The lower waist drive of a tracked robot is a 157 mm cylinder lying crosswise, bolted up at its rear end only; this part steadies it near its output. From the drive's axis and the robot's mid-plane, the drive offers a plain land 58 to 78 mm to the left. Below is a flat base plate, 183.2 mm under the axis, with four 9 mm holes 67.5 mm left of the mid-plane, 30 and 80 mm ahead of and behind the axis. The waist pushes the drive sideways with up to 2.5 kN at its output face, 140 mm left of the mid-plane; its torque is taken at the rear end, 43 mm right of it. A hood of 92.5 mm inside radius covers everything down to 60 mm below the axis, but at the rear only down to 15 mm above it. The place is wet, and 50 are needed a year.

The job is to hold a cylinder against side load without gripping it, so I make a closed ring on a foot, milled from 6061-T6 plate. At 15 mm thick it stays within the 20 mm land. The bore is 157.2 mm: the ring slides over the finished drive with 0.1 mm all round and can't squeeze it out of round. A small lead-in faces the drive. The gap is lost if the bore is too small, or sits too high or too low: at the general tolerance of ±0.5 mm the ring might not go on, or the foot screws could force the drive up or down. So I hold the bore to 157.20 to 157.25 mm, and ask the drive's designer to hold its land to 156.95 to 157.00 mm. The height can't be held by tolerance alone: the drive hangs from a plate 20 mm thick, and 0.01 mm out of square across that plate's foot moves the drive 0.01 x 110.5 / 20 = 0.06 mm at the ring. So the bore's axis lies only 182.2 ± 0.1 mm over the foot, and slotted stainless steel shims under the foot, about 1 mm in all and in steps of 0.05 mm, make up the rest, until a 0.05 mm feeler passes all round the drive with the foot screws tight.

The ring's outer radius of 88 mm leaves a 9.4 mm wall and clears the hood. Its sides run down to a foot 188 mm long, which spans all four holes. A window between ring and foot saves weight and leaves two legs at least 23 mm wide and 58 mm high. The waist pushes 183 mm from the drive's bolted end, and the ring's middle lies 110.5 mm from it, so the ring may have to bear 2.5 x 183 / 110.5 = 4.1 kN. Fore and aft, that bends the legs most: 2,070 x 29 / (15 x 23² / 6) = 45 MPa, well under the 240 MPa at which the plate yields. The foot rail is 32 mm high, so that M8 threads 22 mm deep end in solid metal.

The model, in CadQuery:

```python
"""Cradle."""

import math
import cadquery as cq

LEG_LENGTH, LEG_LEAN = 210, 14  # the waist's leg: its length, and its lean in degrees; the drive's axis is at its foot
HIP_Z = 498
KNEE_Z = HIP_Z - LEG_LENGTH * math.cos(math.radians(LEG_LEAN))
THREAD_DEPTH = {3: 9, 4: 12, 5: 14, 6: 17, 8: 22, 10: 26}

HULL_FLOOR = 85
BELLY_SHEET = 4
FLOOR_Z = HULL_FLOOR + BELLY_SHEET
CRADLE_X = 60
CRADLE_T = 15
FLOOR_T = 12
BASE_T = 10
BASE_Z = FLOOR_Z + FLOOR_T
SHIM = 1  # room for shims under the foot, which bring the ring level with the drive
FOOT_SCREWS = [(CRADLE_X + CRADLE_T / 2, dy) for dy in (-80, -30, 30, 80)]
PITCH_DRIVE_D = 157

foot = BASE_Z + BASE_T + SHIM - KNEE_Z  # the bore's axis lies 182.2 +/- 0.1 over it

# where the flank from the foot's corner meets the ring
turn = math.atan2(foot, 94) + math.acos(88 / math.hypot(94, foot))
flank_y, flank_z = 88 * math.cos(turn), 88 * math.sin(turn)

part = (
    cq.Workplane("YZ", origin=(CRADLE_X, 0, 0))
    .moveTo(-94, foot)
    .lineTo(94, foot)
    .lineTo(flank_y, flank_z)
    .threePointArc((0, 88), (-flank_y, flank_z))
    .close()
    .moveTo(0, 0)
    .circle((PITCH_DRIVE_D + 0.2) / 2)  # 157.20 to 157.25
    .extrude(CRADLE_T)
)

# a lead-in at the bore's far mouth, where the drive enters
part = part.faces("<X").edges("%CIRCLE").edges(cq.selectors.RadiusNthSelector(0)).chamfer(0.3)

window = (
    cq.Workplane("YZ", origin=(CRADLE_X, 0, (foot + 32 - 92) / 2))
    .rect(2 * 68, -92 - (foot + 32))
    .extrude(CRADLE_T)
    .edges("|X")
    .fillet(16)
)

screws = (
    cq.Workplane("XY", origin=(0, 0, foot))
    .pushPoints(FOOT_SCREWS)
    .circle(8 / 2)
    .extrude(THREAD_DEPTH[8])
)

result = part.cut(window).cut(screws)
```
